- Needed: 50,000 a year, for a pipette steamed at 121 °C and wiped with ethanol.
- Job: closes the handle's open front, holds the window, and hangs the pipette on a 20 mm gloved finger, which pushes up with 30 N at X -22.
- Datum (mm): plunger axis, heights from the handle's lower rim, X forward.
- Handle: 24 wide; seam at X 15 from 48 to 85, then sloping back to X -13.5 at 110. Rear-facing ledges at X 11, Y ±7.3, 47 to 53.
- Lock barrel: screwed down; 20.5 flange, underside at 110.5, rim with 25 saw teeth 0.35 deep. It must not work loose.
- Window surround: 17.4 wide, from 45.5 up, back at X 17; a horn 0.8 wide at each edge, 82 to 91.5; legs 5 wide, 49 to 54.
- Window: legs 8.4 apart outside, 62.7 to 79.8. All legs catch at X 14.85.
- Ejector button: ahead of X 8.9; outside above 107, inside above 90.5; moves 7 down.
- Counter's click spring: its tail presses forward on the hood at X 15, Y -6.5 to -4.5, 58 to 61.

The hook decides the shape. Its underside is a 10.5 mm radius, so a 20 mm finger fits, and it is over 4 mm thick above the load at X -22. It deepens toward the body, where the bending grows. A pocket cores out the thick root from the barrel's side.

The 30 N does not rest on the snaps. A ledge at 110.45 mm lies 0.05 mm under the barrel's flange, which holds the hood down. Two snap tabs at the lower end only keep it against the handle.

Saw-toothed pawls on the two side cheeks engage the flange's rim. The cheeks spring outward while the barrel is tightened, and then keep it from turning back.

The front is a 2 mm plate between X 15 and X 17, with openings through which the legs of window and surround snap. The top front is cut away for the ejector button.

The recesses for the surround's horns are shallower than the rest of its seat, because the button's pocket lies behind them. From 83.5 to 91.6 a floor at X 17 would leave only 0.1 to 0.2 mm to the pocket at their inner corners, too thin to mould. Their floor is at X 18, which leaves about 0.7 mm. The surround's designer is asked to move the backs of the horns from X 17 to X 18 as well, from 82 up, or the surround won't seat. The horns are then still 0.7 to 1.5 mm deep.

PP stands the steam and lets the tabs and cheeks flex. Injection moulding forms the hook, snaps and pawls in one shot.

CAD program (build123d, mm):

```python
"""Hood."""

from functools import cache
from math import cos, radians, sin, tan
from build123d import *

DRAFT = 0.6
WALL = 1.6
CUT, KEEP = Mode.SUBTRACT, Mode.INTERSECT
HALF = 12
REAR = -11.5
LOW_FRONT = 16.7
FRONT = 21.7
FULLNESS = (0.75, 0.85)
BULGE = [(38, LOW_FRONT), (42.5, 19), (46, 20.6), (49, 21.4), (53, FRONT)]  # height, front
HOOK_Z, HOOK_R, CROWN_Z = 104, 10.5, 20
HOOK = [(0, 12, 12, 0.55), (20, 11.95, 11.3, 0.55), (40, 11.8, 9.3, 0.56), (60, 11.5, 6.5, 0.58),  # angle, half width, depth of the underside, its bluntness
        (80, 11.1, 4.3, 0.6), (100, 10.4, 3.2, 0.62), (120, 9.3, 2.5, 0.62), (138, 7.9, 2, 0.62), (153, 6.1, 1.7, 0.62), (165, 4, 1.5, 0.62), (173, 1.8, 1.4, 0.62)]
TOP_LINE = [(-34.6, 104), (-34, 109.5), (-31.8, 114), (-27.5, 117.4), (-20, 119.2), (-12, 118.7), (-4, 117), (3, 115.2), (10, 114.7)]
SEAM_X, POCKET_X, PANEL_X, HEAD_TOP = 15, 8.2, 17, 122
PANEL_W, PANEL_Z, HORN_W, HORN_Z, HORN_X = 17.4, (45.5, 82), 0.8, 91.5, 18
OPENING_W, OPENING_Z, LEG_T, BARB, BARB_L, SNAP_PLAY = 8.6, (62.2, 80.3), 1.15, 0.45, 1.2, 0.15  # snaps of window, surround and hood
PANEL_LEG_W = 5.2
PANEL_LEG_Z = (49, 54)
TAB_Z = (47, 53)
TAB_Y = 7.3
LEDGE_X = 11.5
PANEL_SLOT_Z = (PANEL_LEG_Z[0] - 0.3, PANEL_LEG_Z[1] + 0.3)
BODY_THREAD = 18
THREAD_L = 7
MOUTH_Z = 10
DECK_Z = 83.5
SHOULDER_Z = 110.5
BOSS_R = 10.3
PANEL_PLAY = 0.1
BARREL_D = 20.5
RATCHET = 25
RATCHET_DEPTH = 0.35


def polar(r, angle):
    return r * cos(radians(angle)), r * sin(radians(angle))


def lean(length):
    return length * tan(radians(DRAFT))


def outline(*run, plane=Plane.XZ):
    """A closed outline through corners; a list among them is a smooth curve."""
    ends = [(step[0], step[-1]) if isinstance(step, list) else (step, step) for step in run]
    with BuildSketch(plane) as sketch:
        with BuildLine():
            for step, (_, last), (following, _) in zip(run, ends, ends[1:] + ends[:1]):
                if isinstance(step, list):
                    Spline(*step)
                Line(last, following)
        make_face()
    return sketch.sketch


def pad(plane, u, v, radius=0):
    """A rectangle over the spans u and v of a plane."""
    with BuildSketch(plane) as sketch:
        with Locations((sum(u) / 2, sum(v) / 2)):
            Rectangle(u[1] - u[0], v[1] - v[0])
        if radius:
            fillet(sketch.vertices(), radius)
    return sketch.sketch


def disc(d, z=0, at=(0, 0)):
    with BuildSketch(Plane.XY.offset(z)) as sketch:
        with Locations(at):
            Circle(d / 2)
    return sketch.sketch


def peg(d, start, end, at=(0, 0)):
    """A round of diameter d at the height start, with draft toward the height end."""
    with BuildPart() as part:
        with Locations(Plane((*at, start), z_dir=(0, 0, end - start))):
            Cone(d / 2, d / 2 - lean(abs(end - start)), abs(end - start), align=(Align.CENTER, Align.CENTER, Align.MIN))
    return part.part


def across(width):
    return -width / 2, width / 2


def egg(front, z, inset=0, half=HALF, back=HALF, blunt=0.55):
    """The grip's section: round behind, full in front."""
    x, w = REAR + back, half - inset
    quarters = [Edge.make_bezier((x, y, z), (x + along * (end - x), y, z), (end, out * y, z), (end, 0, z))
                for end, (along, out), side in ((front - inset, FULLNESS, -w), (REAR + inset, (blunt, blunt), w)) for y in (side, -side)]
    return Face(Wire(quarters))


@cache
def grip():
    """The outer form of handle, hood and window; at the top it bends over into the hook."""
    bend = Axis((REAR - HOOK_R, 0, HOOK_Z), (0, -1, 0))
    with BuildPart() as form:
        extrude(egg(LOW_FRONT, 0), BULGE[0][0], dir=(0, 0, 1))
        loft([egg(front, z) for z, front in BULGE])
        extrude(egg(FRONT, BULGE[-1][0]), HOOK_Z - BULGE[-1][0], dir=(0, 0, 1))
        loft([egg(FRONT, HOOK_Z, 0, *size).rotate(bend, angle) for angle, *size in HOOK])
    return form.part


def hood_side():
    """All that lies on the hood's side of the seam, seen along Y."""
    return outline((-18, 112.4), [(-13.5, 110), (-8, 107), (0, 101.8), (7, 96.9), (11.5, 93.7), (14.2, 90.2), (SEAM_X, 85)],
                   [(SEAM_X, 48), (14.4, 43), (13, 39)], (19, 37.4), (40, 37.4), (40, 160), (-80, 160), (-80, 95), (-25, 95))


def barrel_seat():
    """The barrel's thread, room for its fingers, and the ledge under its flange"""
    thread_top, ledge, r, flange = DECK_Z + THREAD_L, SHOULDER_Z - 0.05, BODY_THREAD / 2, BARREL_D / 2 + 0.1
    with BuildPart() as seat:
        revolve(outline((0, DECK_Z), (r, DECK_Z), (r, thread_top), (r + 0.25, thread_top), (r + 0.25 + lean(ledge - thread_top), ledge), (flange, ledge),
                        (flange + lean(HEAD_TOP - ledge), HEAD_TOP), (0, HEAD_TOP)), Axis.Z)
    return seat.part


@cache
def head_room():
    """The barrel's seat and the ejector button's pocket, through hood and handle"""
    thread_top, top = DECK_Z + THREAD_L, HEAD_TOP
    with BuildPart() as room:
        loft([egg(FRONT, DECK_Z, WALL + lean(100 - DECK_Z)), egg(FRONT, top, WALL - lean(top - 100))])
        extrude(outline((POCKET_X + lean(top - DECK_Z), DECK_Z), (30, DECK_Z), (30, top), (POCKET_X, top)), 20, both=True, mode=KEEP)
        add(peg(2 * BOSS_R, DECK_Z, thread_top), mode=CUT)
        extrude(pad(Plane.XY.offset(thread_top), (0, 12), across(13.5)), top - thread_top, taper=-DRAFT)
        add(barrel_seat())
    return room.part


def ratchet(z, gap=0):
    """The saw teeth round the barrel's flange, which let it be tightened anywhere; only the wrench forces their 60 deg backs"""
    r = BARREL_D / 2 + gap
    return outline(*(polar(r - depth, 360 * (n + part) / RATCHET) for n in range(RATCHET) for depth, part in ((RATCHET_DEPTH, 0), (0, 0.65), (0, 0.92))), plane=Plane.XY.offset(z))


def crown():
    """All that lies under the hood's top."""
    with BuildPart() as part:
        revolve(outline(TOP_LINE, (30, TOP_LINE[-1][1]), (30, CROWN_Z), (TOP_LINE[0][0], CROWN_Z)), Axis((0, 0, CROWN_Z), (1, 0, 0)))
    return part.part


def panel_outline(gap=0):
    """The surround seen from the front: a U, with two horns beside the hood's tongue."""
    y = PANEL_W / 2
    with BuildSketch(Plane.YZ.offset(PANEL_X)) as sketch:
        add(pad(Plane.XY, (-y - gap, y + gap), (PANEL_Z[0] - gap, HORN_Z + gap)))
        fillet(sketch.vertices().group_by(Axis.Y)[0], 7.5)
        add(pad(Plane.XY, across(PANEL_W - 2 * HORN_W - 2 * gap), (PANEL_Z[1] + gap, 100)), mode=CUT)
    return sketch.sketch


def legs(root, catch, y, span, barb=BARB, length=BARB_L):
    """Two snap legs that point to -X, their barbs outward"""
    with BuildPart() as part:
        extrude(outline((root, y), (catch, y), (catch, y + barb), (catch - 0.2, y + barb), (catch - length, y - 0.2), (catch - length, y - LEG_T + 0.1), (root, y - LEG_T),
                        plane=Plane.XY.offset(span[0])), span[1] - span[0], dir=(0, 0, 1))
        mirror(about=Plane.XZ)
    return part.part


def hook_hollow():
    """Cores the hook's root out from the barrel's seat"""
    with BuildPart() as room:
        loft([pad(Plane.YZ.offset(x), across(width), span, 0.5) for x, width, span in ((-19.5, 10, (115.7, 117.2)), (-8, 12, (113.4, 117.4)))])
    return room.part


def button_step():
    return outline((POCKET_X + lean(HEAD_TOP - 140), 140), [(POCKET_X + lean(HEAD_TOP - 104), 104), (9, 102), (10.6, 101.2)], (25, 97.6), (25, 140))


with BuildPart() as hood:
    add(grip())
    extrude(hood_side(), 20, both=True, mode=KEEP)
    add(crown(), mode=KEEP)
    fillet(hood.faces().filter_by(GeomType.REVOLUTION).sort_by(SortBy.AREA)[-1].edges().filter_by_position(Axis.X, -40, 9), 0.7)
    extrude(button_step(), 20, both=True, mode=CUT)
    add([head_room(), hook_hollow()], mode=CUT)
    with BuildPart():  # pawls for the barrel's ratchet, on the two springy cheeks
        extrude(disc(BARREL_D + 0.6, SHOULDER_Z - 0.2), 3)
        extrude(pad(Plane.XY.offset(SHOULDER_Z - 1), (2.6, 7), across(HALF * 2)), 5, mode=KEEP)
        extrude(ratchet(SHOULDER_Z - 1, 0.05), 5, dir=(0, 0, 1), mode=CUT)
        extrude(disc(BARREL_D - 2 * RATCHET_DEPTH, SHOULDER_Z + 2), 1, taper=-30, mode=CUT)
    # seat of the surround, openings for its legs and the window's, tabs
    with BuildPart(mode=CUT):  # shallower at the horns, to leave a wall to the button's pocket
        extrude(panel_outline(PANEL_PLAY), 6)
        extrude(pad(Plane.YZ.offset(SEAM_X), across(PANEL_W + 2), (PANEL_Z[1] + PANEL_PLAY, HORN_Z + 1)), HORN_X - SEAM_X, mode=CUT)
    for width, span in ((PANEL_LEG_W, PANEL_SLOT_Z), (OPENING_W, OPENING_Z)):
        extrude(pad(Plane.YZ.offset(SEAM_X), across(width), span), PANEL_X - SEAM_X, mode=CUT)
    extrude(pad(Plane.YZ.offset(SEAM_X), across(2 * (TAB_Y - LEG_T)), (30, TAB_Z[0] + 1)), -3, mode=CUT)
    add(legs(SEAM_X + 0.5, LEDGE_X - lean(TAB_Z[1] - MOUTH_Z) - SNAP_PLAY, TAB_Y, TAB_Z, 0.5, 1.4))

result = hood.part
```
